Each arm of a folding drone turns about a vertical post and must click into place, open and folded. This part is the spring that does it.

- The arm ends in a round eye of 6.2 radius with two notches, 0.6 deep and 1.6 in radius, with lips rounded to 0.4.
- The spring bears on two supports 22 apart, whose faces lie 6.7 from the pivot. At each end it stands in a slot about 1 wide; from end to end the slots span 24.1. Height available: 5.7.
- The motor's torque tries to turn the arm with up to 10 mN m. Hold at least three times that, yet let a hand fold the arm easily.
- It stays loaded in the notch for the drone's whole life.
- Outdoor air, greased hinge.
- 400,000 a year, four to a drone. All sizes in mm.

A spring that is always loaded must not creep, and it works outdoors, so I choose hard stainless 301 strip. It is blanked, formed and tumbled, which suits 400,000 a year.

The leaf is a beam on the two supports, 23.8 mm long and 5.5 mm wide, to fill the slots. At 0.3 mm thick its stiffness is 48EI/L³, about 11 N/mm. A nose in the middle, bent at 45°, reaches 0.55 mm past the notch's floor, so the leaf presses with 6 N at rest and takes up the play.

Out of the notch it bends 0.55 + 0.6 = 1.15 mm and presses with about 12.5 N. The stress is 12.5 × 22/4 ÷ 0.0825 mm³ = 830 MPa, in strip of 1,300 MPa. A thicker leaf would be stressed more at the same travel.

The nose's outer radius of 1.5 mm seats in the 1.6 mm notch. I estimate 50 mN m of holding torque, still to be tested.

CAD program (FreeCAD, mm):

```python
"""Detent leaf. Lies flat on z = 0 along x, with its nose up."""

import math
import FreeCAD as App
import Part
from FreeCAD import Vector

LEAF_T = 0.3
LEAF_W = 5.5
LEAF_L = 23.8
LEAF_BEND_R = 1.2
LEAF_BEND = 45
LEAF_FLAT = 0.8


def lean(height, degrees):
    return abs(height) * math.tan(math.radians(degrees))


def polar(r, degrees):
    return r * math.cos(math.radians(degrees)), r * math.sin(math.radians(degrees))


r = LEAF_BEND_R + LEAF_T / 2
nose = 2 * polar(r, LEAF_BEND)[1] + polar(LEAF_FLAT, LEAF_BEND)[0]
knee = nose - lean(r, LEAF_BEND / 2)

# Bend centres
knee_z = LEAF_T / 2 + r
nose_z = LEAF_T / 2 + lean(knee, LEAF_BEND) - r / math.cos(math.radians(LEAF_BEND))


def bend(x, z, radius, start, end):
    points = []
    for degrees in (start, (start + end) / 2, end):
        dx, dz = polar(radius, degrees)
        points.append(Vector(x + dx, -LEAF_W / 2, z + dz))
    return points


def leaf_side(knee_r, nose_r):
    """Edges of one side of the leaf, from its -x end to its +x end."""
    bends = [
        bend(-nose, knee_z, knee_r, -90, -90 + LEAF_BEND),
        bend(0, nose_z, nose_r, 90 + LEAF_BEND, 90 - LEAF_BEND),
        bend(nose, knee_z, knee_r, -90 - LEAF_BEND, -90),
    ]
    start = Vector(-LEAF_L / 2, -LEAF_W / 2, knee_z - knee_r)
    end = Vector(LEAF_L / 2, -LEAF_W / 2, knee_z - knee_r)
    edges = []
    last = start
    for points in bends:
        edges.append(Part.LineSegment(last, points[0]).toShape())
        edges.append(Part.Arc(*points).toShape())
        last = points[2]
    edges.append(Part.LineSegment(last, end).toShape())
    return edges, start, end


lower, lower_start, lower_end = leaf_side(LEAF_BEND_R + LEAF_T, LEAF_BEND_R)
upper, upper_start, upper_end = leaf_side(LEAF_BEND_R, LEAF_BEND_R + LEAF_T)
right_end = Part.LineSegment(lower_end, upper_end).toShape()
left_end = Part.LineSegment(upper_start, lower_start).toShape()
profile = Part.Wire(lower + [right_end] + upper[::-1] + [left_end])
leaf = Part.Face(profile).extrude(Vector(0, LEAF_W, 0))

result = leaf
Part.show(result)
```
